- Holds a toy's solar panel and tilts by hand from level to at least 80 degrees. It must stay put.
- Datum: the tilt axis.
- Two fixed plates, 5 mm thick with inner faces 8.4 mm apart, have 4 mm holes on that axis. They run forward and down from it.
- A cylinder passes under the tray's front half, up to 4.7 mm above the axis. Its soft 4 mm hose runs back between the plates and under the hinge, and the tilted tray bends it down.
- Panel: 49 x 41 x 2.4 mm, on 1 mm pads, its rear edge 11.3 mm behind the axis. Two springs, 3 mm across and 7 mm long, lie along that edge, 10 mm either side of centre. Each has a 1 mm lead going back.
- Two rails close the top. Their four 2.2 mm pegs stand 3 mm behind the panel, 3.8 and 19.3 mm from centre. Hooks catch under the sides near the front.
- Module: 18 g, centred 13.2 mm ahead of the axis. A child may push on it with 10 N.
- 200,000 a year.

The cylinder sets the height. The floor's top lies 8 mm above the axis, and the front rim hangs down to 5.4 mm, 0.7 mm clear of the cylinder. The rim rises 3.5 mm, just over pad and panel, and the rails seat on it.

The module needs 0.018 x 9.81 x 13.2 = 2.3 mN m to stay up. A lug between the plates carries two split pegs of 3.8 mm. Four small pads on each stand 0.1 mm proud of the hole's wall, and the prongs spring them against it. I expect about 12 mN m when new, with wear and the bent hose's push to be tested. A 10 N push makes 132, so the hinge slips until the rim rests on the cylinder. Two fins under the floor each meet a plate at 90 degrees.

The peg sockets stand behind the panel, on either side of the springs, and the rear wall is notched for the leads. Recesses in the sides take the hooks.

It is one ABS moulding. Two windows in the floor let the mould reach the tops of the pivot pegs without slides.

CAD program (CadQuery, mm):

```python
"""Tray."""

import math
import cadquery as cq

LINK = 5
PITCH = 7.5
HOLE = 4
WALL, FLOOR, RING_R = 1.2, 1.4, 3.1
DRAFT, CORE_DRAFT, PIN_DRAFT, BLEND, LEAD_IN = 1, 0.6, 0.5, 0.6, 0.3
PLAY = 0.2
SLIP = 0.05
COLLAR = 0.4
CRUSH = 0.2
GAP = COLLAR + PLAY
JOURNAL = HOLE - PLAY
BEYOND = 60  # past any piece, for cuts that go right through
BOX_WALL = 1.3
STRUT_OUT = 4.2
STRUT_R = 2.9
ROOT_IN = STRUT_OUT + LINK
# flat rectangles are given as (x0, y0, x1, y1)
TRAY_FRONT, TRAY_REAR, TRAY_OUT, TRAY_TOP, TRAY_FLOOR, TRAY_SKIRT, TRAY_BOTTOM = -39.5, 17.8, 23, 11.5, 8, 5.4, -2
TRAY_KEEL = [(-33, TRAY_SKIRT), (-28, -0.3), (-19, -1), (-10, 0.3), (-2, 3), (3, TRAY_SKIRT)]
TRAY_TAB, TRAY_CORNER = [(-39, 10, 4.6), (-42.5, 7, 2.8)], (4.5, 3, 2.4)  # place, width and height of the tab's root and tip
TRAY_STUBS, TRAY_STUB_OUT, TRAY_STUB_FOOT = (-4.2, 2.8), 29.5, (-2.6, TRAY_OUT - 1.2, 2.6, 25.8)
TRAY_HOLES = [(-33, -14), (-33, -PITCH / 2), (-33, PITCH / 2), (-33, 14), (7, -14), (7, 14), (-14, 0)]
TRAY_LUG, TRAY_LUG_CORE = (3.6, 10), (-1.9, -2.7, 1.9, 2.7)
TRAY_WINDOWS = [(-3.9, -10, 3.9, -4), (-3.9, 4, 3.9, 10)]
FIN, FIN_IN = [(4.2, 7), (4.2, -0.6), (5.7, -2.9), (7, -2.9), (16.8, TRAY_SKIRT), (16.8, 7)], 4.5  # meets a fixed plate
HINGE_SPLIT, HINGE_PAD_R, HINGE_PAD_OUT = 1.5, 0.7, 8.2
RAIL_OUT = 24.4
RAIL_PEGS, RAIL_PEG, RAIL_PEG_L, RAIL_BOSS_R = [(14.3, -19.3), (14.3, -3.8)], 2.2, 2.8, 2.4
RAIL_TIE = (12.2, -22.4, 17.2, -18)  # joins the outer boss to the corner of the tray's rim
CATCH = (-33, -29)
CATCH_NOTCH = 0.6
SPRING_AT = 10
SPRING_NOTCH = (3.5, 4)


def lean(height, draft=DRAFT):
    return abs(height) * math.tan(math.radians(draft))


def slab(rect, z0, z1, inset=0, draft=DRAFT):
    """A rectangle with blended corners extruded from z0 to z1, drafted so that it narrows toward z1."""
    x0, y0, x1, y1 = rect
    profile = cq.Sketch().rect(x1 - x0 - 2 * inset, y1 - y0 - 2 * inset).vertices().fillet(BLEND)
    solid = cq.Workplane().placeSketch(profile).extrude(abs(z1 - z0), taper=draft)
    if z1 < z0:
        solid = solid.mirror("XY")
    return solid.translate(((x0 + x1) / 2, (y0 + y1) / 2, z0))


def side_view(corners):
    """A polygon drawn in (x, z), extruded right through the piece."""
    return cq.Workplane("XZ").polyline(corners).close().extrude(BEYOND, both=True)


def spun(profile, spots):
    """A half section (r, z) revolved about an upright axis at each spot."""
    solid = cq.Workplane("XZ").polyline(profile).close().revolve(360, (0, 0, 0), (0, 1, 0)).val()
    return cq.Workplane().pushPoints(spots).eachpoint(lambda loc: solid.moved(loc))


def bosses(spots, r, z0, z1):
    return spun([(0, z0), (r, z0), (r - lean(z1 - z0), z1), (0, z1)], spots)


def both_sides(tool):
    """A feature together with its mirror image across the x axis."""
    return tool.mirror("XZ", union=True)


def hinge_peg():
    """A split peg whose prongs press four round pads into a fixed plate's hole: 12 mN m in all when new, against the module's 2.3."""
    peg = (
        cq.Workplane("ZX", origin=(0, STRUT_OUT / 2, 0))
        .circle(JOURNAL / 2)
        .extrude(ROOT_IN - STRUT_OUT / 2)
        .faces(">Y")
        .edges()
        .chamfer(LEAD_IN)
    )
    pads = (
        cq.Workplane("ZX", origin=(0, HINGE_PAD_OUT, 0))
        .polarArray((HOLE + CRUSH) / 2 - HINGE_PAD_R, 45, 360, 4)
        .sphere(HINGE_PAD_R, direct=(0, 0, -1), combine=False)
    )
    slit = cq.Workplane(origin=(0, STRUT_OUT, 0)).box(HINGE_SPLIT, 2 * LINK, 2 * RING_R, centered=(True, False, True))
    return peg.union(pads).cut(slit)


rim, under = (TRAY_FRONT, -TRAY_OUT, TRAY_REAR, TRAY_OUT), TRAY_FLOOR - BOX_WALL
sockets, ledge, (long, wide, high) = RAIL_PEGS + [(x, -y) for x, y in RAIL_PEGS], TRAY_OUT - CATCH_NOTCH, TRAY_CORNER
notch = (CATCH[0] - GAP, ledge, CATCH[1] + GAP, RAIL_OUT)
backing = (CATCH[0] - GAP - WALL, ledge - FLOOR - PLAY, CATCH[1] + GAP + WALL, ledge - PLAY / 2)
lead_way = (TRAY_REAR - 2 * WALL, SPRING_AT - SPRING_NOTCH[1] / 2, TRAY_REAR + WALL, SPRING_AT + SPRING_NOTCH[1] / 2)

# lug: a round foot with flanks that run tangentially up to the floor
lug_x, lug_z = TRAY_LUG
touch = math.atan2(lug_z, lug_x) - math.acos(STRUT_R / math.hypot(lug_x, lug_z))
touch_x, touch_z = STRUT_R * math.cos(touch), STRUT_R * math.sin(touch)
lug_side = (
    cq.Workplane("XZ")
    .moveTo(touch_x, touch_z)
    .lineTo(lug_x, lug_z)
    .lineTo(-lug_x, lug_z)
    .lineTo(-touch_x, touch_z)
    .threePointArc((0, -STRUT_R), (touch_x, touch_z))
    .close()
    .extrude(BEYOND, both=True)
)
lug = slab((-LINK, SLIP - STRUT_OUT, LINK, STRUT_OUT - SLIP), -RING_R, TRAY_FLOOR, draft=CORE_DRAFT).intersect(lug_side)

fin = slab((0, FIN_IN, BEYOND, FIN_IN + BOX_WALL), TRAY_FLOOR, -LINK, draft=PIN_DRAFT).intersect(side_view(FIN))

# rim and skirt, on either side of the floor
tray = slab(rim, TRAY_FLOOR, TRAY_TOP).union(slab(rim, TRAY_FLOOR, TRAY_BOTTOM))
tray = tray.cut(slab(rim, TRAY_TOP + PLAY, TRAY_FLOOR, inset=BOX_WALL))
tray = tray.cut(slab(rim, TRAY_BOTTOM - PLAY, under, inset=BOX_WALL))

# tab
(root_x, root_w, root_h), (tip_x, tip_w, tip_h) = TRAY_TAB
tab = (
    cq.Workplane("YZ", origin=(tip_x, 0, TRAY_FLOOR))
    .rect(tip_w, tip_h)
    .workplane(offset=root_x - tip_x)
    .rect(root_w, root_h)
    .loft(ruled=True)
)
tray = tray.union(tab)

# sockets for the rails' pegs
tray = tray.union(bosses(sockets, RAIL_BOSS_R, TRAY_FLOOR, TRAY_TOP))
tray = tray.union(both_sides(slab(RAIL_TIE, TRAY_FLOOR, TRAY_TOP)))
r, bottom = RAIL_PEG / 2, TRAY_TOP - RAIL_PEG_L - PLAY
tray = tray.cut(
    spun([(0, TRAY_TOP), (r + LEAD_IN, TRAY_TOP), (r, TRAY_TOP - LEAD_IN), (r, bottom), (0, bottom)], sockets)
)

# pin holes, with a lead-in at each end
tray = tray.union(bosses(TRAY_HOLES, RING_R, under, TRAY_SKIRT))
r = HOLE / 2
pin_hole = [
    (0, TRAY_SKIRT),
    (r + LEAD_IN, TRAY_SKIRT),
    (r, TRAY_SKIRT + LEAD_IN),
    (r, TRAY_FLOOR - LEAD_IN),
    (r + LEAD_IN, TRAY_FLOOR),
    (0, TRAY_FLOOR),
]
tray = tray.cut(spun(pin_hole, TRAY_HOLES))

# stubs
stubs = (
    cq.Workplane("ZX", origin=(0, TRAY_OUT - 1, TRAY_FLOOR))
    .pushPoints([(0, x) for x in TRAY_STUBS])
    .circle(HOLE / 2)
    .extrude(TRAY_STUB_OUT - TRAY_OUT + 1)
    .faces(">Y")
    .edges()
    .chamfer(LEAD_IN)
)
tray = tray.union(both_sides(stubs))
for end in (1, -1):
    foot = slab(TRAY_STUB_FOOT, TRAY_FLOOR, TRAY_FLOOR + end * (HOLE + PLAY) / 2).translate((TRAY_STUBS[0], 0, 0))
    tray = tray.union(both_sides(foot))

# ways for the leads, and notches for the catches
tray = tray.cut(both_sides(slab(lead_way, TRAY_TOP + 1, TRAY_FLOOR + COLLAR)))
tray = tray.union(both_sides(slab(backing, under + PLAY, TRAY_BOTTOM)))
tray = tray.cut(both_sides(slab(notch, TRAY_BOTTOM, TRAY_FLOOR)))

for x0, y0, x1, y1 in TRAY_WINDOWS:
    tray = tray.cut(cq.Workplane(origin=(x0, y0, under)).box(x1 - x0, y1 - y0, BOX_WALL, centered=False))

tray = tray.intersect(
    side_view([(-BEYOND, TRAY_SKIRT), *TRAY_KEEL, (BEYOND, TRAY_SKIRT), (BEYOND, BEYOND), (-BEYOND, BEYOND)])
)
tray = tray.union(lug).union(both_sides(fin))

# the front corners are cut off aslant
corner = cq.Vector(TRAY_FRONT, TRAY_OUT, TRAY_SKIRT)
tips = [corner, corner + cq.Vector(long, 0, 0), corner - cq.Vector(0, wide, 0), corner + cq.Vector(0, 0, high)]
sides = [cq.Face.makeFromWires(cq.Wire.makePolygon(tips[:k] + tips[k + 1 :], close=True)) for k in range(4)]
corner_cut = cq.Workplane(obj=cq.Solid.makeSolid(cq.Shell.makeShell(sides)))
tray = tray.cut(corner_cut).cut(corner_cut.mirror("XZ"))

peg = hinge_peg()
tray = tray.union(peg).union(peg.mirror("XZ"))
tray = tray.cut(slab(TRAY_LUG_CORE, TRAY_FLOOR + 1, -1))

result = tray
```
